The lower half of a hearth chain is one long member that carries the pot and sets its height.

- Near its top it stays captive on a closed link of 9 mm round bar (22.5 mm inside end radius). Take its bearing point there as datum.
- 30 to 45 mm above the datum, it must hang at will in any of several links of 8 or 9 mm bar, at least 63 x 53 mm inside, beside the next link's bar.
- 480 to 620 mm below the datum, it takes a pot's bail of 5 to 12 mm round iron.
- Surplus chain hangs up to 210 mm below the datum and must stay above the bail.
- Hand hold at least 200 mm above the bail.
- A 25 mm upward knock may not free pot or rod.
- 200 N in use; no set at 400 N.
- Open fire; traditional looks; 150 a year.

Three holding points on one bar suggest a single forging, with no weld at the eye, where the stress is highest. Mild steel S235 is heated, drawn out, bent and struck in dies. Hooks and eye therefore lie in one plane, and the 12 mm square shank has crowned faces as draft.

The captive link runs in a side eye with a 16.5 mm opening. Its loaded leg, taken alone, sees 400 x 12 / 27 = 178 MPa; yield is 235 MPa.

The top hook's seat is 35 mm above the datum, and its point reaches 41 mm below that seat. The pot hook's seat is 546 mm below the datum and 32 mm deep, so both hooks outlast a 25 mm knock. The pot hook is on the eye's side, so the rod hangs nearly plumb from the eye.

Two left-hand turns in 160 mm of shank mark the hand hold, at least 273 mm above the bail.

The model, in FreeCAD:

```python
"""Rod. x runs down the shank from the root of the top hook; the brief's datum is at x = 17.75, on the inside of the eye's upper leg."""

import math
import FreeCAD as App
import Part
from FreeCAD import Vector

BAR, BAR_CORNER, SHANK = 12, 2, 550
CROWN = 0.16  # each face of the square bulges by this share of its half width, which is its draft in the dies
TWIST_AT, TWIST_LENGTH, TWIST_TURNS = 130, 160, 2  # left-handed, in the full section
TWIST_STEPS = 64
# Hooks: radius, angle, sections
TOP_HOOK = (21, 180, [
    (0, BAR, BAR, 0, BAR_CORNER),
    (12, 12, 10.5, 0.5, 2),  # flattened crook
    (30, 9.5, 9, 1, 2),
    (60, 7.5, 6.5, 2, 2),
    (78, 5.5, 5, 3, 1.5),
    (90, 2.5, 2.5, 3.5, 1),  # blunt point
])
POT_HOOK = (19, 153, [
    (0, BAR, BAR, 0, BAR_CORNER),
    (5, 12.5, 11.5, 0, 2),
    (12, 15, 10.5, 1, 2.5),
    (25, 17.5, 9, 2.5, 2.5),  # spread seat
    (38, 12, 8.5, 1.5, 2.5),
    (53, 6.5, 7, -0.5, 2.5),  # neck
    (70, 9, 8.5, 0, 3),  # bud
    (77, 7, 7, -0.5, 2.5),
    (80, 4.5, 4.5, -1, 1.5),
])
HOOK_STEPS, TIP_ROUND = 24, 0.8
EYE_BAR, EYE_AT, EYE_WIDTH, EYE_HEIGHT, EYE_CORNER, EYE_BLEND = 6.5, 26, 23, 29, 9, 4
EYE_WAIST, EYE_STEPS = 9, 12
LOFT_DEGREE = 8


def bar_section(width=BAR, thickness=BAR, corner=BAR_CORNER):
    """A hammered bar's section, across the x axis: four crowned faces and round corners."""
    x, y = (1 - CROWN) * width / 2, (1 - CROWN) * thickness / 2
    side = Part.Circle(Vector(0, x, -y), Vector(0, width / 2, 0), Vector(0, x, y))
    top = Part.Circle(Vector(0, x, y), Vector(0, 0, thickness / 2), Vector(0, -x, y))

    # The corner's centre lies one corner radius inside both crowns
    side_reach, top_reach = side.Radius - corner, top.Radius - corner
    gap = top.Center - side.Center
    distance = gap.Length
    gap.normalize()
    along = (distance**2 + side_reach**2 - top_reach**2) / (2 * distance)
    across = math.sqrt(side_reach**2 - along**2)
    centre = side.Center + gap * along + Vector(1, 0, 0).cross(gap) * across

    to_side = (centre - side.Center).normalize()
    to_top = (centre - top.Center).normalize()
    to_middle = (to_side + to_top).normalize()
    bend = [centre + direction * corner for direction in (to_side, to_middle, to_top)]
    half = (
        bend
        + [Vector(0, 0, thickness / 2)]
        + [Vector(0, -point.y, point.z) for point in reversed(bend)]
        + [Vector(0, -width / 2, 0)]
    )
    points = [point * -1 for point in half] + half
    return Part.Wire([
        Part.Arc(points[i], points[i + 1], points[(i + 2) % len(points)]).toShape()
        for i in range(0, len(points), 2)
    ])


def hook_plane(radius, angle, distance):
    """The place across a hook that leaves the origin along x and bends toward y; its y points to the inside."""
    bent = min(distance, radius * math.radians(angle))
    turn = App.Placement(Vector(0, radius, 0), App.Rotation(Vector(0, 0, 1), math.degrees(bent / radius)))
    return turn * App.Placement(Vector(distance - bent, -radius, 0), App.Rotation())


def between(rows, at):
    """The row at a given first value, on the smooth curve through all rows."""
    weights = [math.prod((at - other[0]) / (row[0] - other[0]) for other in rows if other is not row) for row in rows]
    return [math.fsum(w * v for w, v in zip(weights, column)) for column in zip(*rows)]


def hook_end(radius, angle, sections):
    rows = [between(sections, sections[-1][0] * step / HOOK_STEPS) for step in range(HOOK_STEPS + 1)]
    wires = []
    for distance, width, thickness, shift, corner in rows:
        wire = bar_section(width, thickness, corner)
        wire.Placement = hook_plane(radius, angle, distance) * App.Placement(Vector(0, -shift, 0), App.Rotation())
        wires.append(wire)
    end = Part.makeLoft(wires, True, False, False, LOFT_DEGREE)
    tip = min((face for face in end.Faces if isinstance(face.Surface, Part.Plane)), key=lambda face: face.Area)
    return end.makeFillet(TIP_ROUND, tip.Edges)


def twist_at(share):
    """Place and angle of the shank at a share of the twist's length; the twist is tightest in the middle and slackens to both ends."""
    return TWIST_AT + share * TWIST_LENGTH, -360 * TWIST_TURNS * share**2 * (3 - 2 * share)


def straight(start, end):
    """A plain length of the bar."""
    return Part.Face(square.translated(Vector(start, 0, 0))).extrude(Vector(end - start, 0, 0))


square = bar_section()
left, right = EYE_AT - EYE_WIDTH / 2, EYE_AT + EYE_WIDTH / 2

# Waist and side eye
bites = [(BAR - EYE_WAIST) * math.sin(math.pi * step / EYE_STEPS) ** 4 for step in range(EYE_STEPS + 1)]
waist = Part.makeLoft([
    bar_section(BAR - bite).translated(Vector(2 * EYE_AT * step / EYE_STEPS, -bite / 2, 0))
    for step, bite in enumerate(bites)
], True, False, False, LOFT_DEGREE)
inset = EYE_CORNER * (1 - math.sqrt(0.5))
shoulder = EYE_HEIGHT - EYE_CORNER
loop = Part.Wire([
    Part.LineSegment(Vector(left, 0, 0), Vector(left, shoulder, 0)).toShape(),
    Part.Arc(
        Vector(left, shoulder, 0),
        Vector(left + inset, EYE_HEIGHT - inset, 0),
        Vector(left + EYE_CORNER, EYE_HEIGHT, 0),
    ).toShape(),
    Part.LineSegment(Vector(left + EYE_CORNER, EYE_HEIGHT, 0), Vector(right - EYE_CORNER, EYE_HEIGHT, 0)).toShape(),
    Part.Arc(
        Vector(right - EYE_CORNER, EYE_HEIGHT, 0),
        Vector(right - inset, EYE_HEIGHT - inset, 0),
        Vector(right, shoulder, 0),
    ).toShape(),
    Part.LineSegment(Vector(right, shoulder, 0), Vector(right, 0, 0)).toShape(),
])
eye_section = Part.Wire(Part.makeCircle(EYE_BAR / 2))
eye_section = eye_section.rotated(Vector(0, 0, 0), Vector(1, 0, 0), 90).translated(Vector(left, 0, 0))
eye = loop.makePipeShell([eye_section], True, False, 1)
eye_roots = App.BoundBox(left - EYE_BAR, 0, -BAR / 2, right + EYE_BAR, BAR, BAR / 2)
rod = waist.fuse(eye)
rod = rod.makeFillet(EYE_BLEND, [edge for edge in rod.Edges if eye_roots.isInside(edge.BoundBox)])

# Shank and twist
twist = Part.makeLoft([
    square.rotated(Vector(0, 0, 0), Vector(1, 0, 0), angle).translated(Vector(x, 0, 0))
    for x, angle in (twist_at(step / TWIST_STEPS) for step in range(TWIST_STEPS + 1))
], True, False, False, LOFT_DEGREE)
rod = rod.fuse(straight(2 * EYE_AT, TWIST_AT))
rod = rod.fuse(twist)
rod = rod.fuse(straight(TWIST_AT + TWIST_LENGTH, SHANK))

# Hooks
rod = rod.fuse(hook_end(*POT_HOOK).translated(Vector(SHANK, 0, 0)))
rod = rod.fuse(hook_end(*TOP_HOOK).rotated(Vector(0, 0, 0), Vector(0, 0, 1), 180))

result = rod
Part.show(result)
```
